A milling machine's table is made of five equal pieces laid side by side, 250 mm from centre to centre. Design one.

**Top:** DIN 650 size 8 T-slots every 50 mm, running the long way and continuing at the same spacing across the joints. DIN 508 T-nuts must slide from end to end without meeting a screw.

**Underneath:** a 2 mm tray on four bearers, each 30 mm wide, centred 250 and 535 mm either side of the middle. Each bearer offers two M6 threads, 100 mm either side of the piece's centre line. The threads begin 4 mm below its underside and are 6 mm deep.

**Load:** 1,000 N of work, possibly all on this one piece between two bearers, plus clamping.

**Length:** at least 1,000 mm; the walls are 1,300 mm apart. Chips, no coolant. 600 a year.

Five slots and a constant section call for an extrusion, in 6063 aluminium. It is 249.8 mm wide and 1,100 mm long, which ends it flush with the outer bearers. The gap to a neighbour is only 0.2 mm, and an extrusion this wide can be off by 1 mm or more. So each long edge gets 1 mm of extra stock and is milled to width, and neighbours never bind. The top gets 0.5 mm of extra stock and is face-milled flat after sawing.

At 20 mm thick, the section has hollows between the slots under a 4 mm skin. The clamps pull on lips 8 mm thick. With 1,000 N in the middle of the 500 mm span, a second moment of about 124,000 mm⁴ gives 10 MPa and 0.3 mm of sag.

The eight screws sit in the floors of the two outer slots. That floor is 5 mm thick and countersunk to 13.6 mm, so the heads lie flush and T-nuts pass over them. The 8 mm mouth is too narrow for a head, so a 14 mm access hole is drilled through the lips above each screw. A T-nut centred under such a hole keeps less than a third of its bearing on the lips, so it may slide past but must be tightened at least 14 mm from the hole's centre. Anodising finishes the surface.

CAD program (CadQuery, mm):

```python
"""Plank."""

import cadquery as cq

WALL = 3
PITCH = 50
BEAM_SLOTS = range(-100, 101, PITCH)
PLANK_L = 1100
PLANK_W = 250
PLANK_T = 20
PLANK_SLOT, PLANK_SKIN, PLANK_SINK, PLANK_ACCESS = (8, 8, 14.5, 15), 4, 13.6, 14  # DIN 650 size 8, for DIN 508 T-nuts; the screws in its floor are countersunk
BEARERS = (-535, -250, 250, 535)
SIDES = (-1, 1)

mouth, lip, width, depth = PLANK_SLOT
plank_screws = [(z, s * 2 * PITCH) for s in SIDES for z in BEARERS]

# Hollow between the ribs that carry the T-slots
ribs = (
    cq.Workplane("XY")
    .pushPoints([(x, PLANK_T / 2) for x in BEAM_SLOTS])
    .rect(width + 2 * WALL, PLANK_T)
    .extrude(PLANK_L / 2, both=True)
)
hollow = (
    cq.Workplane("XY", origin=(0, WALL, 0))
    .box(PLANK_W - 2 * WALL - 0.2, PLANK_T - WALL - PLANK_SKIN, PLANK_L, centered=(True, False, True))
    .cut(ribs)
)

# T-slots, open toward +y
mouths = (
    cq.Workplane("XY")
    .pushPoints([(x, PLANK_T - depth / 2) for x in BEAM_SLOTS])
    .rect(mouth, depth)
    .extrude(PLANK_L / 2, both=True)
)
nut_channels = (
    cq.Workplane("XY")
    .pushPoints([(x, PLANK_T - (lip + depth) / 2) for x in BEAM_SLOTS])
    .rect(width, depth - lip)
    .extrude(PLANK_L / 2, both=True)
)

plank = (
    cq.Workplane("XY")
    .box(PLANK_W - 0.2, PLANK_T, PLANK_L, centered=(True, False, True))
    .cut(hollow)
    .cut(mouths)
    .cut(nut_channels)
)

# Access through the lips, then countersunk screw holes in the slot floors
plank = (
    plank.copyWorkplane(cq.Workplane("ZX", origin=(0, PLANK_T, 0)))
    .pushPoints(plank_screws)
    .circle(PLANK_ACCESS / 2)
    .cutBlind(-(lip + 1))
)
plank = (
    plank.copyWorkplane(cq.Workplane("ZX", origin=(0, PLANK_T - depth, 0)))
    .pushPoints(plank_screws)
    .cskHole(6.6, PLANK_SINK, 90, depth=PLANK_T)
)

result = plank
```
